This gear sits on a servo motor's shaft and drives a wheel that lies further out than the shaft reaches. All distances are from the motor's mounting face.
- Motor: shaft 22 mm across and 50 long, with a 6 mm wide key centred at 23 mm; a pilot stands 5 mm proud.
- Wheel: 60 teeth, module 2, 20°, centre distance 96 mm, teeth from 68 to 82 mm.
- Two more wheels with the same teeth turn on the same axis, each at its own speed; their teeth lie from 22 to 36 and from 45 to 59 mm.
- Gear and motor go in together through an 84 mm passage.
- Torque 9.5 Nm rated and 20.4 Nm peak, in both directions, at up to 3,000 rpm.
- Splashed with gear oil at 5 to 60 °C.
- The motor must come off with its gear for exchange. Quantity: 450 a year.

The wheel starts 18 mm beyond the shaft's end, so the gear has a long hub that carries its teeth out. A centre distance of 96 mm gives 36 teeth; their tips, at 76 mm, pass the 84 mm opening. They run from 67 to 83 mm, 1 mm past the wheel on each side. On the way in and out they must slide through the teeth of the two nearer wheels, which they overlap by 38 + 62 - 96 = 4 mm, so the three wheels are first turned until their teeth stand in line.

The hub is 40 mm across and begins at 7 mm, 2 clear of the pilot. It passes the tips of the two nearer wheels with 96 - 62 - 20 = 14 mm to spare. An M5 set screw at 12.5 mm holds it on the shaft, and the keyway runs right through so that it can be broached.

The motor's shaft is strong enough for the overhang. At peak the tooth force is 20.4 / 0.036 / cos 20° = 600 N, and with a 75 mm lever it bends the 22 mm shaft at 43 MPa.

I turn and hob it from 16MnCr5, case harden it, and grind the bore.

CAD program (CadQuery, mm):

```python
"""Roll pinion."""

from math import acos, cos, degrees, pi, radians, sin, tan
import cadquery as cq


def polar(radius, angle):
    return (radius * cos(radians(angle)), radius * sin(radians(angle)))


KEY = {6: (18, 3.5, 2.8)}  # DIN 6885 by width: length, depth in the shaft, depth in the hub
MOTOR_FACE = 200
WRIST_MODULE = 2
MOTOR_TEETH = 36
WHEEL_WIDE = 14
BACKLASH = 0.1

wheel_at = 268
shaft, key = 22, 6
hub_d, hub_start = 40, 7
start, end = wheel_at - MOTOR_FACE - 1, wheel_at - MOTOR_FACE + WHEEL_WIDE + 1
bore_r, hub_r, tip = shaft / 2, hub_d / 2, WRIST_MODULE * (MOTOR_TEETH + 2) / 2


def half_gap(module, teeth, backlash, radius):
    """Half the angle between two involute teeth of 20 degrees, at a radius."""
    pitch_r, angle = module * teeth / 2, radians(20)
    pressure = acos(min(pitch_r * cos(angle) / radius, 1))
    return degrees((pi * module / 2 + backlash) / (2 * pitch_r) - tan(angle) + angle + tan(pressure) - pressure)


def tooth_gap(module, teeth, backlash, start, end):
    """The room between two teeth, on the x axis."""
    pitch_r = module * teeth / 2
    root_r, tip_r = pitch_r - 1.25 * module, pitch_r + 1.2 * module
    foot_r = pitch_r * cos(radians(20))
    root, foot, pitch, tip = [polar(r, half_gap(module, teeth, backlash, r)) for r in (root_r, foot_r, pitch_r, tip_r)]
    return (
        cq.Workplane("XY", origin=(0, 0, start))
        .moveTo(*foot)
        .threePointArc(pitch, tip)
        .lineTo(tip[0], -tip[1])
        .threePointArc((pitch[0], -pitch[1]), (foot[0], -foot[1]))
        .lineTo(root[0], -root[1])
        .lineTo(*root)
        .close()
        .extrude(end - start)
    )


body = (
    cq.Workplane("XZ")
    .moveTo(bore_r + 0.5, hub_start)
    .lineTo(hub_r - 1, hub_start)
    .lineTo(hub_r, hub_start + 1)
    .lineTo(hub_r, start - 1)
    .tangentArcPoint((hub_r + 1, start), relative=False)
    .lineTo(tip - 1, start)
    .lineTo(tip, start + 1)
    .lineTo(tip, end - 1)
    .lineTo(tip - 1, end)
    .lineTo(bore_r + 0.5, end)
    .lineTo(bore_r, end - 0.5)
    .lineTo(bore_r, hub_start + 0.5)
    .close()
    .revolve(360, (0, 0, 0), (0, 1, 0))
)

# a keyway under a tooth
keyway = cq.Workplane("XY", origin=(0, 0, hub_start)).box(
    bore_r + KEY[key][2], key, end - hub_start, centered=(False, True, False)
)

# set screw
set_screw = cq.Workplane("XZ", origin=(0, hub_r, 12.5)).circle(5 / 2).extrude((hub_d - shaft) / 2 + 1)

# spur teeth; a tooth stands on the x axis
gap = tooth_gap(WRIST_MODULE, MOTOR_TEETH, BACKLASH, start, end).val()
gaps = (
    cq.Workplane("XY")
    .polarArray(0, 180 / MOTOR_TEETH, 360, MOTOR_TEETH)
    .eachpoint(lambda loc: gap.moved(loc))
)

result = body.cut(keyway).cut(set_screw).cut(gaps)
```
